- Closes the magnetic circuit above three core limbs, and goes on after the coils.
- Datum: the yoke's centre, x along it, z up, y through the stack (mm).
- Limbs at x 0 and ±450. Sheet width / stack over all: 180/128, 170/160, 160/180, 140/210, 120/230, 100/244, 70/260. Their 45° ends are offset by 0, +5 and −5 from book to book; the middle limb ends in a 90° point.
- Flux density 1.56 T at 50 Hz over 408 cm².
- Two clamping bolts pass through along y at x ±225, z 10, each in an insulating tube 15.9 across.
- Boards press on the faces at y ±130.
- A copper earth strip, 20 × 1, enters from above at x −170, 122 behind the centre, down to z 0.
- 300 a year. Dusty indoor air; no-load loss counts.

The flux runs lengthwise here, so the yoke is stacked from 0.3 mm grain-oriented sheets with the grain along x. The sheets are cut to length, punched and laid in one by one, because a finished block could not be interleaved with the limbs.

- **Steps:** the section repeats the limbs' seven widths, so every sheet meets one of its own width.
- **Joints:** the ends are mitred at 45°, and a V-notch takes the middle limb. Flux then turns the corner with little travel across the grain. The 0, +5, −5 offsets stop the gaps from lining up through the stack, so they change with every book of two sheets; only the four sheets in the very middle share one. In books of 7 to 16 mm, 23 to 53 sheets would have all their gaps in one line, and that adds no-load loss. The designers of the limbs and the lower yoke are asked for the same books of two sheets, with the offsets in the same order from the middle outward, or the joints won't close.
- **Bolt holes 18:** they leave about 1 mm round each tube. A hole takes 18 × 260 = 47 cm² of the section, so the flux density beside it is 1.56 × 408 / 361 = 1.76 T, still below saturation.
- **Earth strip:** the sheets part by 1 mm at the inner face of the rear outermost step, 35 deep, so clamping grips the copper.

The part in build123d (millimetres):

```python
"""Upper yoke."""

from itertools import cycle
from build123d import *

PITCH = 450
FOOT_TOP = 70
CORE_STEPS = ((180, 128), (170, 160), (160, 180), (140, 210), (120, 230), (100, 244), (70, 260))
CORE_W, CORE_Y = CORE_STEPS[0][0], CORE_STEPS[-1][1] / 2
SHEET_T = 0.3
BOOK_T, STEP_LAP = 2 * SHEET_T, (0, 5, -5)  # the joints' offset changes every two sheets
WINDOW_H = 915
TIP_CUT = 15  # the sheets' points are cropped at the core's four corners
YOKE_PAD_T = 5
LOW_YOKE_Z = FOOT_TOP + YOKE_PAD_T + CORE_W / 2
LIMB_L = WINDOW_H + CORE_W  # between the yokes' centre lines
TOP_YOKE_Z = LOW_YOKE_Z + LIMB_L
EARTH_STRIP_W, EARTH_STRIP_T, EARTH_STRIP_IN, EARTH_STRIP_X = 20, 1, 35, -170  # the core's only earth
TOP_BEAM_Z = 1260
WINDOWS_X = (-PITCH / 2, PITCH / 2)
YOKE_BOLT_OFF = 10  # from the beam's centre line, away from the coils
TOP_BOLT_Z = TOP_BEAM_Z + YOKE_BOLT_OFF
YOKE_BOLT_HOLE = 18
ON = (Align.CENTER, Align.CENTER, Align.MIN)
UNDER = (Align.CENTER, Align.CENTER, Align.MAX)
REAR = (0, 1, 0)
RIGHT = (1, 0, 0)


def facing(point, way, x_dir=None):
    """A place whose z points along way."""
    return Plane(origin=point, z_dir=way, x_dir=x_dir or (REAR if way[0] else RIGHT)).location


def drill(points, way, d, depth):
    """Holes into a face that looks along way."""
    with Locations(*[facing(p, way) for p in points]):
        Cylinder(d / 2, depth, align=UNDER, mode=Mode.SUBTRACT)


# (half width, inner face, thickness) of each step, from the middle outward
STEPS = [(width / 2, inner / 2, (outer - inner) / 2) for (_, inner), (width, outer) in zip(((0, 0), *CORE_STEPS), CORE_STEPS)]


def stack(sheet):
    """Books of sheets, square to y; sheet(h, lap) is the outline of one that is 2 h wide, where the limbs' sheets are raised by lap."""
    laps = cycle(STEP_LAP)
    with BuildPart() as core:
        for half, face, thick in STEPS:
            books = round(thick / BOOK_T)  # they fill the step, each drawn within 3% of its two sheets
            for k in range(books):
                with BuildSketch(Plane.XZ.offset(face + k * thick / books)):
                    Polygon(*sheet(half, next(laps)), align=None)
            extrude(amount=thick / books)  # all the step's books at once
        mirror(about=Plane.XZ)
    return core.part


def mitre(h, lap):
    """The joint in a corner of the core, from the window to the cropped point; (x, z) from where the centre lines cross."""
    return (-h, h + lap), (h - (TIP_CUT - lap) / 2, (TIP_CUT + lap) / 2 - h)


def yoke_sheet(h, lap):
    """Mitred at both ends, and notched for the middle limb."""
    end = [(PITCH + x, z) for x, z in ((h - TIP_CUT, -h), mitre(h, lap)[1], (lap - h, h))]
    half = [*end, (h - lap, h)]
    return *half, (0, lap), *[(-x, z) for x, z in half[::-1]]


def yoke_holes(z):
    """Punched on the cut-to-length line."""
    return [(x, CORE_Y, z) for x in WINDOWS_X]


EARTH_STRIP_Y = CORE_STEPS[-2][1] / 2 + EARTH_STRIP_T / 2
EARTH_STRIP_Z = CORE_STEPS[-1][0] / 2 - EARTH_STRIP_IN  # its end, from the yoke's centre line

with BuildPart() as yoke:
    add(stack(lambda h, lap: yoke_sheet(h, -lap)), rotation=(180, 0, 0))
    drill(yoke_holes(TOP_BOLT_Z - TOP_YOKE_Z), REAR, YOKE_BOLT_HOLE, 2 * CORE_Y)
    with Locations((EARTH_STRIP_X, EARTH_STRIP_Y, EARTH_STRIP_Z)):
        Box(EARTH_STRIP_W, EARTH_STRIP_T, CORE_W, align=ON, mode=Mode.SUBTRACT)  # the sheets part for the earth strip

result = yoke.part
```
